We need the spring that shuts a one-handed guitar capo. Take its coil's axis as the datum. The coil lies in a slot with room for 16.5 mm across and 9.1 mm along the axis, where it may sit 3° askew. There is nothing inside it to guide it.

With the jaws at rest, one end is held in a pocket 14.3 mm from the axis. The other pushes on a lever 44.3 mm from the axis, 80° round from the pocket, and must hook round a rib 2.5 mm wide. On a guitar neck the lever carries that end 35° round the axis, and there it must push with at least 16 N at a 42 mm arm. Fully open the travel is 54°, and the push may not pass 35 N. Nothing may rattle at rest.

We'd like 100,000 openings, in sweaty hands. Quantity: 100,000 a year.

A torsion spring fits this slot: 3.4 close turns of 2 mm spring steel wire, 14 mm mean diameter, bent on a wire former, nickel-plated, baked and preset. It is wound left-handed, so the load tightens the coil.

Legs included, the rate is 206,000 × 2⁴ / (64 × 14 × 3.8), or 17 N·mm a degree. I add 10° of preload to keep both legs seated. On the neck that makes 45 × 17 / 42 = 18 N, and fully open about 25 N.

The short leg is 12.5 mm and straight. The long one ends in a U with a 4.8 mm gap, which passes round the rib.

Full opening winds it 64°, an average of 1,390 MPa, 70% of the wire's strength. On the coil's side farthest from the hook it is about 1,600 MPa, or 80%. That relies on presetting, so the 100,000 openings are still to be proved by cycling.

The model, in FreeCAD:

```python
"""Spring, built round its coil's axis and drawn at rest, where it is already wound 10°. Once preset, it must relax to 10° less in the coil.

HANDLE_INNER, SEAT_NEAR and COIL are measured from the lever's pivot.
"""

from math import acos, atan2, cos, degrees, radians, sin, sqrt
import FreeCAD as App
import Part
from FreeCAD import Vector

# corners of the long handle's inner face, the middle one rounded
HANDLE_INNER = [Vector(-40, 57.2, 0), Vector(-23.5, 42, 0), Vector(-7.3, 23.5, 0)]
HANDLE_R = 200
SEAT_NEAR = Vector(-26.5, 43, 0)  # the spring bears on the inner face next to this point
WIRE, COIL_R, PITCH, TURNS = 2, 7, 2.02, 3
COIL = Vector(-12, 1.2, -0.1)
SHORT_LEG, LEG_SLOPE, HOOK_BEND, HOOK_END = 12.5, -20, 190, 4


def way(angle):
    return Vector(cos(radians(angle)), sin(radians(angle)), 0)


def round_centre(before, corner, after, radius):
    """The centre of the arc that rounds a corner."""
    u, v = (before - corner).normalize(), (after - corner).normalize()
    return corner + (u + v).normalize() * (2 * radius / (u - v).Length)


HANDLE_CENTRE = round_centre(*HANDLE_INNER, HANDLE_R)
SEAT_OUT = (SEAT_NEAR - HANDLE_CENTRE).normalize()
HOOK = HANDLE_CENTRE + SEAT_OUT * (HANDLE_R - WIRE / 2) + Vector(0, 0, COIL.z)
REACH = HOOK - COIL
LEG_ANGLE = degrees(atan2(REACH.y, REACH.x) - acos(COIL_R / REACH.Length)) + 90 - LEG_SLOPE
WOUND = 360 * TURNS + LEG_ANGLE
HOOK_R = PITCH * WOUND / 720
LONG_LEG = sqrt(REACH.Length**2 - COIL_R**2) - HOOK_R

coil = Part.makeHelix(PITCH, 2 * HOOK_R, COIL_R, 0, True)
coil.Placement = App.Placement(
    Vector(0, 0, -HOOK_R), App.Rotation(Vector(0, 0, 1), LEG_ANGLE - 90)
)
start = way(LEG_ANGLE - 90) * COIL_R + Vector(0, 0, -HOOK_R)


def leg_point(along, up):
    return start + way(LEG_ANGLE) * along + Vector(0, 0, up)


def hook_point(bend):
    return leg_point(
        LONG_LEG + HOOK_R * sin(radians(bend)), HOOK_R - HOOK_R * cos(radians(bend))
    )


hook_start, hook_end = leg_point(LONG_LEG, 0), hook_point(HOOK_BEND)
tip = hook_end + way(LEG_ANGLE) * (HOOK_END * cos(radians(HOOK_BEND)))
tip = tip + Vector(0, 0, HOOK_END * sin(radians(HOOK_BEND)))
long_leg = Part.Wire([
    Part.LineSegment(start, hook_start).toShape(),
    Part.Arc(hook_start, hook_point(HOOK_BEND / 2), hook_end).toShape(),
    Part.LineSegment(hook_end, tip).toShape(),
])

section = Part.Wire(Part.makeCircle(WIRE / 2, start, way(LEG_ANGLE)))
spring = coil.makePipeShell([section], True, True)
spring = spring.fuse(long_leg.makePipeShell([section], True, False))

# the short leg touches the next turn, so it is joined only at the coil's end
coil_end = max(spring.Faces, key=lambda face: face.CenterOfMass.z)
short_leg = coil_end.extrude(Vector(-SHORT_LEG, 0, 0))
skin = [face for face in spring.Faces + short_leg.Faces if not face.isSame(coil_end)]
spring = Part.Solid(Part.Shell(skin))

result = spring
Part.show(result)
```
